Front frame of a panning camera housing with a lamp on either side. Origin: middle of the housing's front face; y across, z up, mm.

- Glass disc 36 x 3, flush with the face, on an O-ring. The camera needs 30 mm of clear view.
- Two clear lamp lenses, flush out to |y| = 26. From there lenses and housing slope back, 1 mm in every 2. Each lens starts at y = ±20 and has a 4 mm flange to be held down on the housing, which thins with the slope. Light leaves between |y| = 25 and 38, |z| = 1 and 14.
- M2.5 threads at (±23.5, ±19.5), 4 below the face, under holes in the lens flanges; usable for 5.5.
- Inside pressure, 1.2 bar at most, pushes 100 N on the glass and 70 N on each lens, centred on y = ±31.5.
- Everything must pan within a radius of 52 about an axis 34 behind the face.
- No glare into the camera.
- 200 a year; sewage.

One thin frame can hold all three windows, because they lie side by side and are flush out to y = ±26. It is milled from 2.5 mm sheet of 6061 and anodised black, so that lamp light doesn't glare into the camera.

The opening is 33 mm wide. It overlaps the glass by 1.5 mm all round, and its chamfered edge keeps clear of the view. Beside the lamps the frame narrows to y = ±21.8, which leaves their light free from 25 outward. Above and below the light, four ears reach out to y = ±27. They press on the lens flanges only as far as y = ±26, where the slope begins.

The last millimetre is there for the countersinks, which reach y = ±26.25. It leaves 0.75 mm of metal round them, and hangs at most 0.5 mm above the lenses, where a fine fibre can still catch. Ears out to y = ±31.3 would hang up to 2.6 mm above the lenses. They would hold nothing more there, and fibres in the sewage could catch under them far more easily.

The load on each lens acts 5.5 mm outside the frame's grip, so the lens pries about its inner edge at y = ±20 and pushes the frame with 70 × (31.5 - 20) / (26 - 20) = 134 N. The four screws share 100 + 2 × 134 = 368 N, 92 N each. That is 27 N/mm² in an M2.5 thread, little for a steel screw. They are countersunk M2.5 x 12, which pass 2.5 mm of frame and 4 mm of lens and use the full 5.5 mm of thread. The ears' tips swing at √(36.5² + 27²) = 45.4 mm, inside the 52.

CAD program (build123d, mm):

```python
"""Bezel. Here x runs across, y up and z out of the housing; z = 0 lies on the housing's front face."""

from math import radians, sin, tan
from build123d import *

BEZEL_T = 2.5
BEZEL_SCREWS = [(y, z) for y in (-23.5, 23.5) for z in (-19.5, 19.5)]
WINDOW_D = 36
CLEAR = {2: 2.4, 2.5: 2.9, 3: 3.4, 4: 4.5, 5: 5.5, 6: 6.6, 8: 9}
Z = Vector(0, 0, 1)
ADD = Mode.ADD
CUT = Mode.SUBTRACT


def outline(points):
    """A face through points (u, v); a third number rounds that corner, a negative one chamfers it."""
    corners, runs = [Vector(*p[:2]) for p in points], []
    for k, point in enumerate(points):
        here, size = corners[k], point[2] if len(point) > 2 else 0
        back, ahead = (corners[k - 1] - here).normalized(), (corners[(k + 1) % len(points)] - here).normalized()
        half = radians(back.get_angle(ahead)) / 2
        leg = size / tan(half) if size > 0 else -size
        crest = [here + (back + ahead).normalized() * (size / sin(half) - size)] if size > 0 else []
        runs.append([here + back * leg, *crest, here + ahead * leg])
    with BuildSketch() as sketch:
        with BuildLine():
            for before, run in zip(runs[-1:] + runs, runs):
                for piece in ([before[-1], run[0]], run):
                    if (piece[0] - piece[-1]).length > 1e-6:
                        (ThreePointArc if len(piece) == 3 else Line)(*piece)
        make_face()
    return sketch.face()


def both_sides(points):
    """A face that is symmetric about u = 0, from the corners of its right half."""
    return outline(points + [(-p[0], *p[1:]) for p in reversed(points)])


def along_z(face, z0, z1, mode=ADD):
    """Extrudes an (x, y) sketch."""
    extrude(Plane.XY.offset(z0) * face, z1 - z0, dir=Z, mode=mode)


def at_z(z, points):
    return [Vector(x, y, z) for x, y in points]


def seats(places, way):
    return [Plane(place, z_dir=way).location for place in places]


def holes(places, way, d, depth, lead=0):
    """Holes into a face that looks along way, with a lead-in chamfer."""
    with Locations(*seats(places, way)):
        Cylinder(d / 2, depth, align=(Align.CENTER, Align.CENTER, Align.MAX), mode=CUT)
        if lead:
            Cone(d / 2, d / 2 + lead, lead, align=(Align.CENTER, Align.CENTER, Align.MAX), mode=CUT)


with BuildPart() as bezel:
    # The ears end close round the countersinks, as the lenses slope away from y = 26 outward.
    along_z(both_sides([(27, -23, 3.5), (27, -15.5, 0.6), (21.8, -14.5, 5), (21.8, 14.5, 5), (27, 15.5, 0.6), (27, 23, 3.5)]), 0, BEZEL_T)
    holes([Z * BEZEL_T], Z, WINDOW_D - 3, BEZEL_T, 0.8)
    holes(at_z(BEZEL_T, BEZEL_SCREWS), Z, CLEAR[2.5], BEZEL_T, 1.3)

result = bezel.part
```
